Tools for a 10 kg robot arm bolt to this part, which turns with the last joint. Datum: the tool's face, on the axis; heights toward the arm.

1. Tool side to ISO 9409-1-50-4-M6: 63 mm rim, 31.5 mm H7 bore, four M6 on a 50 mm circle at 45°, 6 mm pin hole at 0°.
2. Arm side: a sensor ring, 54.93 mm outside, has its face at 10 mm. It has eight M3 threads on a 49 mm circle from 22.5°, and 3 mm dowels at 90° and 270°, 6 mm proud.
3. Inside 43 mm the sensor's spokes flex and mustn't be touched. A gauge board, 33 mm across, stands 1 mm off the sensor's face toward the tool; its socket stands 5 mm off, within the bore.
4. A shaft seal runs on the 63 mm rim between 11 and 11.6 mm.
5. Peak torque: 82 N m.
6. Tools change often; coolant splashes.
7. 100 a year.

Frequent tool changes wear threads, and a seal lip rubs on the rim. Both speak for steel, so I turn the flange from C45 and nickel-plate it with the fits masked. The hole pattern is made on a mill.

The body is 10 mm thick between tool and sensor, which gives the M6 threads 10 mm. The rim runs 2 mm further. That collar goes over the sensor with a 55.05 mm recess, 0.12 mm loose, and also carries the seal's track; it's the dowels that centre the flange. Inside 43 mm the face is relieved by 1.5 mm, so the spokes can flex and the gauge board stays 0.5 mm clear.

Eight M3 screws go in from the tool's side, with their heads sunk 3.3 mm so that the tool lies flat. At about 2 kN each they hold 8 × 2,000 × 0.12 × 0.0245 = 47 N m by friction. The peak is 82, so the two dowels take the rest in close 3.02 mm holes.

The M6 holes run through to the sensor. A tool screw that reaches in more than 10 mm presses on it, leaves the tool loose and can tear out the M3 screws. So "M6: 9 mm max" is engraved 0.3 mm deep on the tool's face, opposite the pin hole, where it's in sight at every tool change. A screw that keeps to it stays 1 mm clear of the sensor; the mark only warns, and a longer screw still goes in.

CAD program (build123d, mm):

```python
"""Tool flange."""

import math
from functools import cache
from typing import NamedTuple
from build123d import *

TOOL_FLANGE_T = 10
PILOT_H = 2
SPOKE_ROOM = 1.5
FLANGE_D, FLANGE_CIRCLE, FLANGE_BORE, FLANGE_PIN = 63, 50, 31.5, 6  # ISO 9409-1-50-4-M6


class Rear(NamedTuple):
    """What lies behind the motor: shaft end, brake, encoder rings and board."""
    name: str
    ball: tuple  # bore, outside, width
    end_d: float
    flats: float
    bore: float
    sleeve: tuple  # outside, wall
    tail: tuple  # sealed bearing between sleeve and rotor shaft
    brake: tuple  # diameter, height, N m, W
    post_circle: float
    post_screw: int
    flat: float  # side cut away for the motor's socket
    board_d: float
    ring_d: float  # of both encoder rings
    track_r: float  # midway between their master and nonius tracks
    plug_r: float
    bundle: float
    washer_bore: float  # clear of the bearing's inner ring and of the brake's hub
    brake_angles: tuple = ()  # a strong brake has screws of its own, between the posts


class Size(NamedTuple):
    name: str
    rear: Rear
    frame: int  # strain wave gear: pitch circle in tenths of an inch
    ratio: int
    spline: tuple  # circular spline: outside, width, bolt circle, bolt
    outer_d: float
    circle: float
    bolt: int
    cup_l: float
    boss: tuple  # flexspline boss: outside, bore, bolt circle, thickness
    clamp: tuple  # on the boss: screw, thickness of the ring, spring pin, its length
    roller: tuple  # crossed roller bearing: bore, outside, width
    roller_z: float
    retainer_t: float
    hub_d: float
    seal_d: float
    sensor: tuple  # outside, bolt circle, thickness, width of a spoke
    stator: tuple  # outside, bore, stack, end winding, bare rim
    rotor_bore: float
    socket_r: float
    socket: tuple  # the motor's: depth, width, plug
    body_d: float
    flange_t: float
    plate_t: float
    seat_t: float  # of the link that carries the drive
    web_t: float  # of the link that it turns
    screws: tuple  # lengths: mounting, housing, retainer, flexspline, output
    shares: tuple = ()  # the sizes whose motor and gear, and whose output bearing and seal, it takes

    pitch_d = property(lambda j: j.frame * 2.54)
    spline_z = property(lambda j: j.flange_t + j.plate_t)
    gear_z = property(lambda j: j.spline_z + j.spline[1])
    boss_z = property(lambda j: j.gear_z + j.cup_l)
    roller_top = property(lambda j: j.roller_z + j.roller[2])
    front_z = property(lambda j: j.roller_top + j.retainer_t)
    out_z = property(lambda j: j.front_z + 1 + j.sensor[2])
    rim_d = property(lambda j: 2 * j.sensor[1] - j.sensor[0])
    front_ball_z = property(lambda j: j.spline_z - 3 - j.rear.ball[2])
    stack_z = property(lambda j: j.front_ball_z - 1 - j.stator[3] - j.stator[2])
    floor_z = property(lambda j: j.stack_z - j.stator[3] - 1)
    back_z = property(lambda j: j.floor_z - max(j.rear.ball[2] + 2.5, 8))
    brake_z = property(lambda j: j.back_z - j.rear.brake[1])
    board_z = property(lambda j: j.brake_z - POST_H)
    clamp_z = property(lambda j: j.boss_z - j.boss[3] - j.clamp[1])
    encoder_z = property(lambda j: j.board_z - BOARD_T - RING_GAP - RING_T)
    mouth_z = property(lambda j: j.encoder_z - BUSH_H)
    gauge_r = property(lambda j: j.rear.sleeve[0] / 2 + 5.5)


LITTLE = Rear("Small", (20, 27, 4), 19, 18, 12.5, (10, 0.6), (10, 15, 4), (52, 14, 0.6, 4), 43, 30, 17.5, 53, 29, 11.2, 19, 4, 24)
SMALL = Size("Small", LITTLE, 20, 100, (70, 7.5, 62, 3), 75, 62, 3, 21.3, (32, 16, 23, 4.5), (4, 2, 4, 24), (30, 55, 10), 40, 5, 35, 45, (55, 49, 6, 5),
             (50, 35, 20, 4, 1.6), 26, 18, (4.6, 10.6, "Micro-Fit 1x3"), 55, 6, 3, 8, 7, (60, 20, 12, 25, 12))
POST_H = 6
BOARD_T = 1.6
RING_GAP = 1.4
RING_T = 2.5
BUSH_H = 3.5
CLEAR = {3: 3.4, 4: 4.5, 5: 5.5, 6: 6.6, 8: 9, 10: 11}
SINK = {3: 6.5, 4: 7.5, 5: 9, 6: 10.5}


def sin(angle):
    return math.sin(math.radians(angle))


def cos(angle):
    return math.cos(math.radians(angle))


def outline(*corners, plane=Plane.XY):
    """A face through corners (x, y) or (x, y, radius)."""
    if sum(a[0] * b[1] - a[1] * b[0] for a, b in zip(corners, corners[1:] + corners[:1])) < 0:
        corners = corners[::-1]
    face = Face(Wire.make_polygon([c[:2] for c in corners]))
    for x, y, *radius in corners:
        if radius:
            face = face.fillet_2d(radius[0], [face.vertices().sort_by_distance((x, y, 0))[0]])
    return plane * face


def turned(*corners):
    """The half section of a round piece through corners (diameter, z) or (diameter, z, chamfer)."""
    points, plain = [], [Vector(c[0] / 2, c[1]) for c in corners]
    for k, corner in enumerate(corners):
        sides = (plain[k - 1], plain[(k + 1) % len(plain)])
        points += [plain[k] + (p - plain[k]).normalized() * corner[2] for p in sides] if len(corner) > 2 else [plain[k]]
    return outline(*[(p.X, p.Y) for p in points], plane=Plane.XZ)


def on(points, z=0.0, flip=False):
    """Places on a level face; flip: on one that looks down."""
    return [Location((x, y, z), (180 * flip, 0, 0)) for x, y in points]


def circle(diameter, angles, start=0):
    angles = [start + 360 * k / angles for k in range(angles)] if isinstance(angles, int) else angles
    return [(diameter / 2 * cos(a), diameter / 2 * sin(a)) for a in angles]


def cut_round(places, *corners):
    tool = Solid.revolve(turned(*corners), 360, Axis.Z)
    add([place * tool for place in places], mode=Mode.SUBTRACT, clean=False)


def drill(places, diameter, depth, above=0):
    cut_round(places, (0, above), (diameter, above), (diameter, -depth), (0, -depth))


def counterbore(places, size, depth, sunk):
    cut_round(places, (0, 0), (SINK[size], 0), (SINK[size], -sunk), (CLEAR[size], -sunk), (CLEAR[size], -depth), (0, -depth))


@cache
def make_tool_flange():
    """ISO 9409-1-50-4-M6."""
    seat_d, top = SMALL.sensor[0] + 0.05, TOOL_FLANGE_T + PILOT_H
    with BuildPart() as flange:
        revolve(turned((FLANGE_BORE, 0, 0.5), (FLANGE_D, 0, 0.5), (FLANGE_D, top, 0.3), (seat_d, top, 0.3), (seat_d, TOOL_FLANGE_T), (SMALL.rim_d, TOOL_FLANGE_T),
                       (SMALL.rim_d, TOOL_FLANGE_T - SPOKE_ROOM), (FLANGE_BORE, TOOL_FLANGE_T - SPOKE_ROOM)), Axis.Z)
        drill(on(circle(FLANGE_CIRCLE, 4, 45), top), 6, top)
        drill(on(circle(FLANGE_CIRCLE, [0]), top), FLANGE_PIN + 0.02, top)
        counterbore(on(circle(SMALL.sensor[1], 8, 22.5), 0, True), 3, TOOL_FLANGE_T, 3.3)
        drill(on(circle(SMALL.sensor[1], 2, 90), TOOL_FLANGE_T), SMALL.bolt + 0.02, TOOL_FLANGE_T)
        with BuildSketch(Plane((-23.4, 0, 0), (0, -1, 0), (0, 0, -1))):  # a longer tool screw would press on the sensor
            for y, line in ((3.5, "M6:"), (0, "9 mm"), (-3.5, "max")):
                with Locations((0, y)):
                    Text(line, 3)
        extrude(amount=-0.3, clean=False, mode=Mode.SUBTRACT)
    return flange.part


result = make_tool_flange()
```
